The turner's key drives this bevel pinion, which turns a ring gear inside a lathe chuck. Positions are radii from the spindle axis, measured along the pinion's own axis.

- Key: 9 mm square, from outside, 80 Nm. Nothing may stand beyond the rim at 62.5.
- Ring gear: 40 teeth, axes crossing at 90°, module 2.5 at radius 50, tooth tips from 33 to 48.5. The pinion turns five times as fast. Tooth load 9.8 kN at mid face.
- Seat, split along the pinion's axis: 26 mm bore from 47 to 59, 24 mm chamber from 32.5 to 47. The 9 mm hole from 24 to 32.5 is not split, so the pinion goes in endways.
- Half ring that stops it coming out: 20 mm bore, 1.5 mm thick, from 54 to 55.5, in a slot from 53.9 to 55.6; thrust 1.2 kN.
- Packed with grease; some chips may get in.
- 9,000 a year.

A fifth of 40 gives 8 teeth, few enough to be undercut at a normal pressure angle. At 31° they are not.

The load sits between two bearings: a 25.95 mm journal outside and an 8.95 mm pilot inside. The pilot takes 6.2 kN, which bends its root to about 390 MPa, so there is an R0.5 fillet. Teeth and bearings want a hard skin on a tough core: 20MnCr5, turned from bar and case hardened, with the journals ground.

The tooth gaps are milled and run out into the journal. Their roots rise at 45° there, which leaves metal round the bottom of the key socket. That socket is drilled to 11 mm and broached square to 10 mm, so the chips have somewhere to go. A wide countersink guides the key in.

A 1.7 mm groove takes the half ring with play. The crown ends at radius 61.5, 1 mm inside the rim on the pinion's axis. But the rim is round: the crown's edge, 9.25 mm to the side, lies at radius 62.19, and the half ring's play in groove and slot lets the pinion out by 0.2 mm, which takes that edge to 62.39, still 0.11 mm inside. A crown 0.2 mm longer could stand 0.09 mm beyond the rim.

CAD program (CadQuery, mm):

```python
"""Pinion."""

from math import acos, atan, cos, hypot, pi, radians, sin, tan
import cadquery as cq

JOURNAL_PLAY = 0.05
CLEAR = 0.25  # between round faces that don't guide
EDGE, BREAK, FILLET = 0.5, 0.3, 0.5  # general chamfer, broken edge, root radius
PINION_TEETH = 8
SCROLL_TEETH = 40
TOE_R = 33
RUN_OUT_R = 9.5  # the pinion's roots rise to this at its journal
PRESSURE = 31  # degrees; eight teeth free of undercut
PINION_TIP = 0.9
PINION_ROOT = 1.1
RATIO = SCROLL_TEETH / PINION_TEETH
CONE, CONE_L = atan(1 / RATIO), hypot(PINION_TEETH, SCROLL_TEETH) / 2  # the pinion's pitch cone, its length in modules
PINION_SLOPE = tan(CONE + atan(PINION_TIP / CONE_L))
SEAT_D = 26
CROWN_D, CROWN_Z, JOURNAL_END_Z = 18.5, 61.5, 59.3  # the crown's edge stays inside the round rim, even with end play
SQUARE, SQUARE_MOUTH_D, SQUARE_TURN = 9, 14.5, 50  # for a 9 mm square chuck key
SQUARE_L, SQUARE_DRILL_D, SQUARE_DRILL_L = 10, 9.2, 11
PILOT_D = 9
PILOT_Z = 24.5
JOURNAL_Z = 51
CHAMBER_Z = 32.5
RING_BORE = 20
RING_T = 1.5
RING_Z, RING_PLAY = 54, 0.1


def polar(r, angle):
    return r * cos(angle), r * sin(angle)


def pinion_gap(z):
    """A tooth gap's section at z: the root's middle, then points of one involute flank from its foot outward."""
    pitch_r, pressure = CONE_L * tan(CONE), radians(PRESSURE)
    base_r, end_r = pitch_r * cos(pressure), pitch_r + 1.1 * PINION_TIP
    points = [(z * tan(CONE - atan(PINION_ROOT / CONE_L)), 0)]
    for share in (0, 0.1, 0.25, 0.45, 0.7, 1):
        r = base_r + share * (end_r - base_r)
        roll = acos(base_r / r)
        half = pi / 2 / PINION_TEETH + (tan(roll) - roll - tan(pressure) + pressure) / cos(CONE)
        points.append(polar(z * tan(CONE + atan((r - pitch_r) / CONE_L)), half))
    return points


def turned(*points):
    """A round piece, from the (radius, z) corners of its half section."""
    return cq.Workplane("XZ").polyline(points).close().revolve(360, (0, 0, 0), (0, 1, 0))


pilot_r, journal_r, groove_r = (PILOT_D - JOURNAL_PLAY) / 2, (SEAT_D - JOURNAL_PLAY) / 2, RING_BORE / 2 - CLEAR
groove_from, groove_to = RING_Z - RING_PLAY, RING_Z + RING_T + RING_PLAY

sections = []
for z in (CHAMBER_Z, JOURNAL_Z):
    root, *flank = pinion_gap(z)
    opposite = [(x, -y) for x, y in reversed(flank)]
    sections.append(
        cq.Workplane("XY", origin=(0, 0, z))
        .spline(flank)
        .lineTo(SEAT_D, 0)
        .lineTo(*opposite[0])
        .spline(opposite[1:], includeCurrent=True)
        .threePointArc(root, flank[0])
        .close()
        .val()
    )
gap = cq.Workplane(obj=cq.Solid.makeLoft(sections, True))

pinion = turned(
    (0, PILOT_Z), (pilot_r - EDGE, PILOT_Z), (pilot_r, PILOT_Z + EDGE), (pilot_r, TOE_R), (TOE_R * PINION_SLOPE, TOE_R),
    (JOURNAL_Z * PINION_SLOPE, JOURNAL_Z), (journal_r, JOURNAL_Z + BREAK),
    (journal_r, groove_from), (groove_r, groove_from), (groove_r, groove_to), (journal_r, groove_to),
    (journal_r, JOURNAL_END_Z), (CROWN_D / 2, CROWN_Z), (0, CROWN_Z))
pinion = pinion.edges(cq.selectors.BoxSelector(
    (-pilot_r - 1, -pilot_r - 1, TOE_R - 1), (pilot_r + 1, pilot_r + 1, TOE_R + 1), boundingbox=True)).fillet(FILLET)
for i in range(PINION_TEETH):
    pinion = pinion.cut(gap.rotate((0, 0, 0), (0, 0, 1), (i + 0.5) * 360 / PINION_TEETH))
pinion = pinion.union(turned((0, JOURNAL_Z - RUN_OUT_R), (RUN_OUT_R, JOURNAL_Z), (0, JOURNAL_Z)))

# Key socket: drilled, countersunk and broached square
drill_end_z = CROWN_Z - SQUARE_DRILL_L
pinion = (
    pinion.faces(">Z").workplane(origin=(0, 0, CROWN_Z))
    .cskHole(SQUARE_DRILL_D, SQUARE_MOUTH_D, 90, SQUARE_DRILL_L)
    .cut(
        cq.Workplane("XY", origin=(0, 0, CROWN_Z - SQUARE_L))
        .box(SQUARE, SQUARE, SQUARE_L, centered=(True, True, False))
        .rotate((0, 0, 0), (0, 0, 1), -SQUARE_TURN)
    )
    .cut(turned(
        (0, drill_end_z - SQUARE_DRILL_D / 2 / tan(radians(70))), (SQUARE_DRILL_D / 2, drill_end_z), (0, drill_end_z)))
)

result = pinion
```
